Rear wall of a robot's electronics box. It gives access to the controller and holds the switch and the lid. y is across from the centre, z up from the box floor.

- Side walls: inner faces y ±46, outer ±49, with slots for a 3 mm sheet at z 7.5–17.5 and an M3 screw through each at z 25.
- The lid's underside is at z 33. It is dropped in 5.5 mm too far back, over this wall, then slid forward until its edge is flush with the wall's inner face. It must not slide back by itself, yet a pupil must free it with one finger.
- USB socket: 12 x 11 mm, centred at y −11.4, z 10.1, passing through the wall.
- A supply jack reaches the wall inside, y 14.5–23.5, up to z 15.6.
- Rocker switch: snaps into a cut-out 19.2 x 13 in sheet up to 3 mm; its bezel is 21 x 15.

The lid needs a catch that costs nothing, so the wall's top edge has a nib, 6 mm wide and 1 mm high. The lid bends over it and drops in front. Beside it, a notch 16 mm wide and 14 deep lets a fingertip under the lid to lift it clear.

The wall is laser-cut from 3 mm MDF, the thickest sheet that the switch snaps into. The USB opening is 13.5 x 12.5 mm, with 0.75 mm all round the socket, and 2.6 mm of sheet is left between it and the notch.

The switch goes above the supply jack, from z = 17 to 30, where its body clears the jack by 1.5 mm. That leaves a 3 mm bridge to the top edge.

One tab and one captive-nut slot at each end join it to the sides.

CAD program (build123d, mm):

```python
"""Box back, drawn flat: x runs across from the centre, y up from the ground, which lies 69 below the top of the box floor."""

from build123d import *

CUT = Mode.SUBTRACT
T = 3  # MDF
PLAY = 0.2  # of a nut in its pocket
M3_HOLE = 3.2
NUT_AF = 5.5
NUT_H = 2.4
NUT_DEPTH, SCREW_SLOT = 4.2, 8  # captive nut and screw slot, from a plate's edge
PCB = 1.6
DECK_Z = 66
BOX_Y = 49
BOX_IN = BOX_Y - T
LID_Z = 102
BOX_FLOOR_TOP = DECK_Z + T
BOX_WALL_TAB, BOX_WALL_SCREW_Z = (76.5, 86.5), 94
CATCH_W, CATCH_H = 6, 1  # nib on the back wall, in front of which the lid's edge drops
NOTCH_Y, NOTCH_W, NOTCH_DEPTH = -12, 16, 14  # lets a fingertip under the lid to lift it over the nib
BOARD_SPACER_L = 3
BOARD_Z = BOX_FLOOR_TOP + BOARD_SPACER_L
USB_Y = -11.4
USB_W = 12
USB_H = 11
SWITCH_Y = 14
SWITCH_Z = 92.5
SWITCH_CUT = (19.2, 13)


def patch(xs, ys, mode=Mode.ADD):
    """A rectangle between two x and two y."""
    with Locations((sum(xs) / 2, sum(ys) / 2)):
        Rectangle(abs(xs[1] - xs[0]), abs(ys[1] - ys[0]), mode=mode)


def nut_slot(x, y, inward):
    """Cross-shaped pocket for an M3 nut, from an edge at (x, y) in the direction inward."""
    with Locations(Location((x, y), inward)):
        patch((0, SCREW_SLOT), (-M3_HOLE / 2, M3_HOLE / 2), CUT)
        patch((NUT_DEPTH, NUT_DEPTH + NUT_H + PLAY), both((NUT_AF + PLAY) / 2), CUT)


def both(half):
    return -half, half


def box_wall():
    patch(both(BOX_IN), (BOX_FLOOR_TOP, LID_Z))
    patch(both(BOX_Y), BOX_WALL_TAB)
    nut_slot(-BOX_IN, BOX_WALL_SCREW_Z, 0)
    nut_slot(BOX_IN, BOX_WALL_SCREW_Z, 180)


with BuildPart() as back:
    with BuildSketch():
        box_wall()
        patch(both(CATCH_W / 2), (LID_Z, LID_Z + CATCH_H))
        with Locations((NOTCH_Y, LID_Z)):
            RectangleRounded(NOTCH_W, 2 * NOTCH_DEPTH, 7, mode=CUT)
        with Locations((USB_Y, BOARD_Z + PCB + USB_H / 2)):
            Rectangle(USB_W + 1.5, USB_H + 1.5, mode=CUT)  # USB-B socket
        with Locations((SWITCH_Y, SWITCH_Z)):
            Rectangle(*SWITCH_CUT, mode=CUT)  # 21 x 15 rocker switch
    extrude(amount=T)

result = back.part
```
